At the undriven end of a short tray conveyor, a roller has to turn the flat belt back. Measured from the inner face of the front side plate, the rear plate stands at 180 mm, and a fixed axle crosses between them. Two ball bearings, 12 × 28 × 8 mm, slide onto the axle at 0.5 to 8.5 mm and 171.5 to 179.5 mm. Their outer rings must turn with the roller; between them the axle is 16 mm thick.

The belt is 170 mm wide and runs from 5 to 175 mm. Its underside must lie 27 mm from the axis at mid-width, level with the drive drum, and it has to stay central without guides or an adjuster. It moves at 10 m/min in a dry hall; allow 150 N in each strand. Eight are needed a year.

The belt sets the diameter at 54 mm. A length of 179 mm leaves 0.5 mm to each side plate and puts the bearings flush with the roller's ends.

I start from thick drawn tube in 6061-T6 with a 24 mm bore. The bore clears the 16 mm axle by 4 mm all round and leaves a 2 mm shoulder behind each 28 mm bearing, so I need no end plugs. The 15 mm wall is far more than strength asks: 300 N at mid-length gives less than 1 MPa. The cost is a mass of about 0.9 kg, which matters little at 59 rpm.

Each end is faced, bored and tapered on the lathe. The seats are 27.98 mm, a press fit, because the outer rings turn with the roller and would creep in a loose seat. Over the last 35 mm at each end the diameter falls from 54 to 53 mm. This crown steers the belt back to the middle.

The model, in build123d:

```python
"""Idler roller. Its axis is z; z = 0 is its front end, 0.5 mm from the front side plate's inner face."""

from build123d import *

def turned(profile, mode=Mode.ADD):
    """A profile of (diameter, z) revolved about z."""
    with BuildSketch(Plane.XZ) as sketch:
        with BuildLine():
            Polyline(*[(d / 2, z) for d, z in profile], close=True)
        make_face()
    revolve(sketch.sketch, Axis.Z, mode=mode)


BEARING_D = 28
BEARING_W = 8
BEARING_SEAT = BEARING_D - 0.02
ROLLER_D = 54
ROLLER_L = 179
CROWN_D, CROWN_L = ROLLER_D - 1, 35
ROLLER_END = [(24, BEARING_W), (BEARING_SEAT, BEARING_W), (BEARING_SEAT, 0.5), (BEARING_SEAT + 1, 0), (CROWN_D - 1, 0), (CROWN_D, 0.5), (ROLLER_D, CROWN_L)]
ROLLER_PROFILE = ROLLER_END + [(d, ROLLER_L - z) for d, z in reversed(ROLLER_END)]

with BuildPart() as part:
    turned(ROLLER_PROFILE)

result = part.part
```
